This is the body of a tilting camera head. Datum: the centre of its front face; x to port, y up, z forward. The tilt axis runs along x at z -8.

A front plate, 33 × 33 mm with 3.5 mm corner chamfers, closes it with four M1.6 screws at (±13.3, ±12.9). The plate carries a 26 × 27 mm board with 6 mm corner radii, whose back is at z -5; four modules, 12.4 mm round, stand before it at (±7, ±7.5), and solder pins and a socket stand behind it. To starboard a hollow pivot with an 8.03 mm seat, 3 mm long, is pressed in on the axis and passes the lead. A 2 mm stop pin is pressed in 9 mm above the axis. To port a motor's flat face is held by an M2 screw on the axis and located by a 1.5 mm pin 4.5 mm behind it.

The head turns ±95° in a slot 38 mm wide, with a wall 21 mm behind the axis. Motor torque peaks at 0.01 N m. Cameras and lamps give about 2.7 W. It meets splashes. 400 a year.

A pressed pivot and pin, fine threads and 2.7 W of heat all point to aluminium. 6061 is milled from the front, then turned over and faced; the side holes are drilled and reamed in a jig.

The outside is 33 mm square like the plate and 18 mm deep. Its back edges sweep a radius of √(10² + 16.5²) = 19.3 mm, inside the 21 mm available.

A pocket 27 × 28 mm and 16 mm deep takes the board and leaves 11 mm behind it for pins, socket and lead. The side walls are 3 mm thick, which gives the pivot its full seat. Its 8.00 mm hole grips by 0.03 mm. The stop pin's hole is 1.98 mm; at 9 mm radius the pin holds the motor's peak with only 0.01 / 0.009 = 1.1 N.

The pocket's corners have 6.5 mm radii, which leave metal for the four M1.6 threads, with about 1 mm of wall between thread and pocket.

The model, in FreeCAD:

```python
"""Camera housing."""

import FreeCAD as App
import Part
from FreeCAD import Vector

PIN_GRIP = 0.02
CLEAR = {1.6: 1.8, 2: 2.4, 2.2: 2.6, 2.5: 2.9, 3: 3.2}  # clearance hole by screw
TAP_DRILL = {1.6: 1.25, 2: 1.6, 2.5: 2.05, 3: 2.5}
UP = (0, 0, 1)
HEAD_HALF = 16.5
HEAD_CHAMFER = 3.5
HEAD_X = (-8, 10)
HEAD_BACK_T = 2
HEAD_POCKET, HEAD_POCKET_R, HEAD_SCREW, HEAD_TAP_DEPTH, HEAD_DRILL_DEPTH = (27, 28), 6.5, (13.3, 12.9), 4.5, 6
PIVOT_BEARING = (8, 10.6, 11, 16, 5)
STOP_PIN = (2, 6)
STOP_R = 9
GIMBAL_PIN = (1.5, 4.5)


def seats(out, points):
    """Planes under screw heads; their z points away from the work."""
    turn = App.Rotation(Vector(0, 0, 1), Vector(*out))
    return [App.Placement(Vector(*p), turn) for p in points]


def level(points, z):
    return [(x, y, z) for x, y in points]


def both(half):
    return (-half, half)


HEAD_HOLES = [(y, z) for y in both(HEAD_SCREW[0]) for z in both(HEAD_SCREW[1])]


def centred(size, radius, z0, z1):
    box = Part.makeBox(size[0], size[1], z1 - z0, Vector(-size[0] / 2, -size[1] / 2, z0))
    return box.makeFillet(radius, [e for e in box.Edges if e.BoundBox.ZLength > 1])


def pegs(places, d, start, end):
    """A cylinder at each seat, from one depth under it to another."""
    peg = Part.makeCylinder(d / 2, abs(end - start), Vector(0, 0, -max(start, end)))
    return [peg.transformed(p.toMatrix()) for p in places]


def disc(d, z0, z1, at=((0, 0),)):
    return pegs(seats(UP, level(at, 0)), d, -z0, -z1)


def head_outline(z):
    a, b = HEAD_HALF, HEAD_HALF - HEAD_CHAMFER
    corners = [(a, -b), (a, b), (b, a), (-b, a), (-a, b), (-a, -b), (-b, -a), (b, -a)]
    points = [Vector(*p) for p in level(corners, z)]
    return Part.Face(Part.makePolygon(points + points[:1]))


depth, axis = HEAD_X[1] - HEAD_X[0], HEAD_X[0]
housing = head_outline(0).extrude(Vector(0, 0, -depth))
housing = housing.cut(centred(HEAD_POCKET, HEAD_POCKET_R, HEAD_BACK_T - depth, 0))

cuts = disc(TAP_DRILL[1.6], -HEAD_DRILL_DEPTH, 0, HEAD_HOLES)
cuts += disc(1.6, -HEAD_TAP_DEPTH, 0, HEAD_HOLES)
cuts += pegs(seats((-1, 0, 0), [(-HEAD_HALF, 0, axis)]), PIVOT_BEARING[0], 0, 4)
cuts += pegs(seats((-1, 0, 0), [(-HEAD_HALF, STOP_R, axis)]), STOP_PIN[0] - PIN_GRIP, 0, 5)
cuts += pegs(seats((1, 0, 0), [(HEAD_HALF, 0, axis)]), CLEAR[2], 0, 4)
cuts += pegs(seats((1, 0, 0), [(HEAD_HALF, 0, axis - GIMBAL_PIN[1])]), GIMBAL_PIN[0] + 0.1, 0, 4)
for tool in cuts:
    housing = housing.cut(tool)

result = housing.removeSplitter()
Part.show(result)
```
